This part carries the planetary gears of a truck starter, between its iron housing and the motor's yoke. Stations run rearward from the housing's rear face.

- Housing: 92 mm bore, 4.5 mm deep; keyways at 160° and 330°, 10 mm wide, 12.5 mm deep, out to radius 49.
- Yoke: face at 2, bore 92 mm; at 90° a 5 mm round keyway centred on radius 46, 14.5 mm deep. It must fit at one angle only.
- Two bolts clamp yoke to housing with 20 kN.
- Shaft bush: 26 mm diameter, from -2 to 10, then a 32 mm flange to 13; 1.1 kN.
- Turning carrier: 56 mm diameter, 13 to 21.
- Ring gear: 74 mm diameter, 84 mm over six lugs, 21 to 34.5; to be centred.
- Six rubber cushions between the lugs, each with a middle slot 4.4 mm wide and 12 mm deep from the front. They pass on 62 N m.
- Closing plate at 35.
- 50,000 a year.

Ribs, keys and stepped rooms in one piece suit die casting, in aluminium A380. The flange, both spigots and the bush's seat are then turned in one chucking, so that shaft, housing and yoke share an axis.

A 2 mm flange is clamped between housing and yoke. With a friction of 0.12 at a radius of 48 mm, 20 kN holds 115 N m, against 62 N m from the ring gear and 18 N m from the yoke.

Should it slip, two cast keys reach 12 mm into the housing, with about 0.3 mm of play. They stand 170 degrees apart, so the support fits one way only. A half-round key then sets the yoke's angle. Turning the rear spigot removes the first 7.5 mm of that key and leaves 6.5 mm.

Six ribs, 5 mm wide at the root and 12 mm long, fill the cushions' slots with a light squeeze and take the torque. At the root their inner ends lie at radius 37.15 and centre the ring gear with 0.15 mm of play in radius. The carrier turns in a recess at least 1.2 mm wider in radius.

CAD program (CadQuery, mm):

```python
"""Gear support.

z points forward, and the housing's rear face, the brief's station 0, lies at z = -64.5: station s is at z = -64.5 - s.
Angles count from +x toward +y.
"""

import math
import cadquery as cq

HOUSING_Z = -64.5
REGISTER_L = 4.5
KEY_ANGLES = (160, 330)
KEY_W = 10
KEY_DEEP = 12.5
YOKE_R = 51
YOKE_Z = -66.5
FRONT_STEP_R = 46
YOKE_KEY_ANGLE, YOKE_KEY_D, YOKE_KEY_DEEP = 90, 5, 14.5  # a half-round key of the gear support sets the angle of the poles
RING_R = 37
RING_LUGS = 6
RIB_W = 5
RIB_L = 12
CARRIER_R = 28
CARRIER_Z = -85.5
SUPPORT_Z, SUPPORT_ROOM_R, SUPPORT_FLOOR_Z, SUPPORT_HUB_Z = -99.3, 42.6, -74.5, -62.5
SUPPORT_LAND_R, SUPPORT_LAND_L = FRONT_STEP_R - 0.03, 7.5
KEY_OUT_R, KEY_T, KEY_ROOT_W, KEY_LEAD, KEY_END_GAP = 45, 5, KEY_W + 0.5, 0.8, 0.5  # with their draft the keys have 0.3 of play in the housing


def polar(r, angle):
    return r * math.cos(math.radians(angle)), r * math.sin(math.radians(angle))


def meridian(*points):
    """A round piece, revolved about z from corners (r, z), or (r, z, radius) where a corner is rounded."""
    corners = [p[:2] for p in points]
    face = cq.Sketch().polygon([*corners, corners[0]])
    for r, z, radius in (p for p in points if len(p) == 3):
        face = face.reset().vertices(cq.selectors.NearestToPointSelector((r, z, 0))).fillet(radius)
    return cq.Workplane("XZ").placeSketch(face.reset()).revolve(360, (0, 0, 0), (0, 1, 0))


RIB_ANGLE = 180 / RING_LUGS


def housing_key(root):
    """A rib on the support's wall that runs on into a keyway of the housing, on +x."""
    section = cq.Sketch().rect(KEY_T, KEY_ROOT_W).vertices().fillet(1.5).reset()
    return (
        cq.Workplane("XY", origin=(KEY_OUT_R - KEY_T / 2, 0, root))
        .placeSketch(section)
        .extrude(HOUSING_Z + KEY_DEEP - KEY_END_GAP - root, taper=1)
        .faces(">Z").edges().chamfer(KEY_LEAD)
    )


def yoke_key():
    """A half-round rib behind the support's flange."""
    length = YOKE_KEY_DEEP - KEY_END_GAP
    x, y = polar(FRONT_STEP_R, YOKE_KEY_ANGLE)
    cone = cq.Solid.makeCone(YOKE_KEY_D / 2 - 0.25, YOKE_KEY_D / 2, length, cq.Vector(x, y, YOKE_Z - length))
    return cq.Workplane(obj=cone).faces("<Z").edges().chamfer(KEY_LEAD)


def support_blank():
    """The gear support."""
    land, nose, ledge, wall = SUPPORT_LAND_R, HOUSING_Z + REGISTER_L - 1, CARRIER_Z, 3.5
    body = meridian(
        (13, SUPPORT_FLOOR_Z), (CARRIER_R + 1.2, SUPPORT_FLOOR_Z, 1), (CARRIER_R + 1.8, ledge, 1), (SUPPORT_ROOM_R, ledge, 1),
        (SUPPORT_ROOM_R + 0.6, SUPPORT_Z), (FRONT_STEP_R - 0.7, SUPPORT_Z), (FRONT_STEP_R - 0.2, YOKE_Z - 7), (land, YOKE_Z - 6), (land, YOKE_Z),
        (YOKE_R, YOKE_Z), (YOKE_R, HOUSING_Z), (land, HOUSING_Z), (land, nose),
        (SUPPORT_ROOM_R + 0.2, nose), (SUPPORT_ROOM_R - 0.6, ledge + wall, 1.5), (CARRIER_R + 5.3, ledge + wall, 1.5),
        (CARRIER_R + 4.7, SUPPORT_FLOOR_Z + wall, 3), (17.3, SUPPORT_FLOOR_Z + wall, 1.5), (16.8, SUPPORT_HUB_Z), (13, SUPPORT_HUB_Z),
    )
    # ribs that hold the cushions and centre the ring gear
    ribs = (
        cq.Workplane("XY", origin=(0, 0, ledge))
        .polarArray(RING_R + 3, RIB_ANGLE, 360, RING_LUGS)
        .rect(12, RIB_W)
        .extrude(-RIB_L, taper=1.5)
        .intersect(meridian((RING_R + 0.15, ledge), (SUPPORT_ROOM_R + 1.5, ledge), (SUPPORT_ROOM_R + 1.5, SUPPORT_Z), (RING_R + 0.7, SUPPORT_Z)))
    )
    body = body.union(ribs).union(yoke_key())
    for angle in KEY_ANGLES:
        body = body.union(housing_key(ledge + wall).rotate((0, 0, 0), (0, 0, 1), angle))
    return body


# the rear spigot is turned through the key's root
turned = (
    cq.Workplane("XY", origin=(0, 0, YOKE_Z - SUPPORT_LAND_L))
    .circle(YOKE_R)
    .circle(SUPPORT_LAND_R)
    .extrude(SUPPORT_LAND_L)
)

result = support_blank().cut(turned)
```
